- Blocks a ratchet wheel so that a hoist's load cannot run back. There are two, and either must hold alone if the other's spring breaks.
- Datum: the pivot post's axis, 53 mm from the wheel's axis. The post is 10 mm in diameter and leaves 5.2 mm of length for the pawl.
- Wheel: 5.6 mm thick, 24 teeth, tips at 40.5 mm radius, roots at 35 mm, with radial blocking faces.
- The load turns the wheel anticlockwise, seen from the lever. In lifting it turns clockwise, and the pawl must ride over the teeth.
- A spring leg presses on the pawl's back with about 5 N, 17.5 mm from the post.
- At four times the rated load a tooth pushes with 10.6 kN.
- Yearly need 12,000; used in cold down to -30 °C, under a cover.

The pawl must catch fully on a light spring, then take 10.6 kN. I let the load push it toward its post, so it works mainly in compression.

The nose reaches 27.2 mm from the pivot. There the tooth's force passes about 8 mm from the post's axis, on the wheel's side, and turns the pawl further in. Friction on the tooth face acts about 25 mm from the post, so the pawl draws itself in as long as the coefficient is below 8/25, about 0.3.

It is one flat outline, blanked from 20MnCr5 and case-hardened against the wear of clicking over the teeth. The 5 mm thickness leaves 0.2 mm of end play and is just under the wheel's 5.6 mm. On the post it bears with 10,600/(10 × 5) = 212 MPa.

The eye is 22 mm across round a 10.2 mm bore, and clears the tooth tips by 1.5 mm.

The model, in build123d:

```python
"""Brake pawl."""

from build123d import *

PAWL_T = 5
PAWL_EYE = 11
PAWL_BORE = 10.2
PAWL = [(-3.9, -1.4), (-21.3, -17.5, 0.6), (-14.9, -20.5, 2), (5.4, -8.7)]


def outline(corners):
    """A face from corners (x, y) or (x, y, radius)."""
    with BuildSketch() as face:
        with BuildLine():
            Polyline([c[:2] for c in corners], close=True)
        make_face()
        for x, y, r in (c for c in corners if len(c) == 3):
            fillet(face.vertices().sort_by_distance((x, y, 0))[0], r)
    return face.sketch


with BuildPart() as pawl:
    with BuildSketch():
        add(outline(PAWL))
        Circle(PAWL_EYE)
        Circle(PAWL_BORE / 2, mode=Mode.SUBTRACT)
    extrude(amount=PAWL_T)

result = pawl.part
```
